- After a trip, this spring returns a breaker's handle to off and keeps it there.
- Datum: the handle's pivot axis, seen from the spring's far side, through the handle; angles anticlockwise from straight forward.
- It can push off a fixed post, 1.8 mm in diameter, 10.2 mm out at 140°, which ends 0.05 mm from the case wall.
- It acts on a post of the handle, also 1.8 mm, 5.2 mm out, which goes from 170° (off) to 250° (on). It stands 1.8 mm up from the handle's face.
- There is room round a hub 4.0 mm in diameter, in a space 3.65 mm long between the handle's face and the case wall.
- Torque: at least 2 N·mm when off, and no more than 10 N·mm when on, so that a finger hardly feels it.
- 500,000 a year, in a dry indoor case.

Space along the axis is short and the motion is a turn, so a torsion spring round the hub fits best. It is wound from 0.4 mm spring steel wire and, fitted with the handle off, has a mean radius of 2.6 mm. That leaves 0.4 mm round the hub, and the coil still clears it when 80° of winding shrinks it by about 4%.

Just under six turns at a 0.45 mm pitch take 3.0 mm of the 3.65 mm. The rate is about 0.043 N·mm per degree. With 60° of preload the spring gives 2.6 N·mm when off and 6.0 N·mm when on. Bending stress is then 32 × 6.0 / (π × 0.4³), about 950 MPa, which hard-drawn spring wire carries.

The program draws the spring as fitted, with the handle off. Coiled to that shape it would have no preload and give nothing when off. It must be coiled with 60° less winding: 5.6 turns on a mean radius of 2.68 mm.

The legs are straight and run 1.2 mm past their posts' centres, so they need no hooks. The handle's leg goes in first, beside its post, before the case wall is put on. The other leg, then on top, is wound 60° clockwise, lifted over the end of the fixed post and let go against it.

CAD program (FreeCAD, mm):

```python
"""Handle spring, drawn as fitted with the handle off; it is coiled with 60° less winding.

The origin is on the pivot axis, 0.5 mm from the case wall, and Z points to the handle.
Turned 208.7° anticlockwise about Z, the legs lie on the posts at the brief's angles.
"""

from math import acos, cos, degrees, radians, sin

import FreeCAD as App
import Part
from FreeCAD import Vector

POST_R = 0.9
HANDLE_POSTS = ((10.2, 140), (5.2, 170))
HANDLE_SPRING = (0.4, 2.6, 0.45, 6, HANDLE_POSTS, 60)


def polar(radius, angle):
    return Vector(radius * cos(radians(angle)), radius * sin(radians(angle)), 0)


def winding(spring):
    """Where a torsion spring's coil starts, how far it is wound, and its legs' length, so that each leg lies on a post."""
    d, r, _, turns, posts, _ = spring
    leads = [degrees(acos((r + d / 2 + POST_R) / radius)) for radius, _ in posts]
    start, end = posts[0][1] + leads[0], posts[1][1] - leads[1]
    return start, 360 * turns + end - start, [radius * sin(radians(lead)) + 1.2 for (radius, _), lead in zip(posts, leads)]


spring = HANDLE_SPRING

(d, r, pitch, *_), (_, angle, legs) = spring, winding(spring)
turns = Part.makeHelix(pitch, pitch * angle / 360, r).Edges[0]
coil_start, coil_end = turns.Vertexes[0].Point, turns.Vertexes[-1].Point

foot = Vector(r, -legs[0], 0)
path = Part.Wire(
    [
        Part.LineSegment(foot, coil_start).toShape(),
        turns,
        Part.LineSegment(coil_end, coil_end + polar(legs[1], angle + 90)).toShape(),
    ]
)

profile = Part.Wire(Part.makeCircle(d / 2))
profile.Placement = App.Placement(foot, App.Rotation(Vector(1, 0, 0), -90))
result = path.makePipeShell([profile], True, False)
Part.show(result)
```
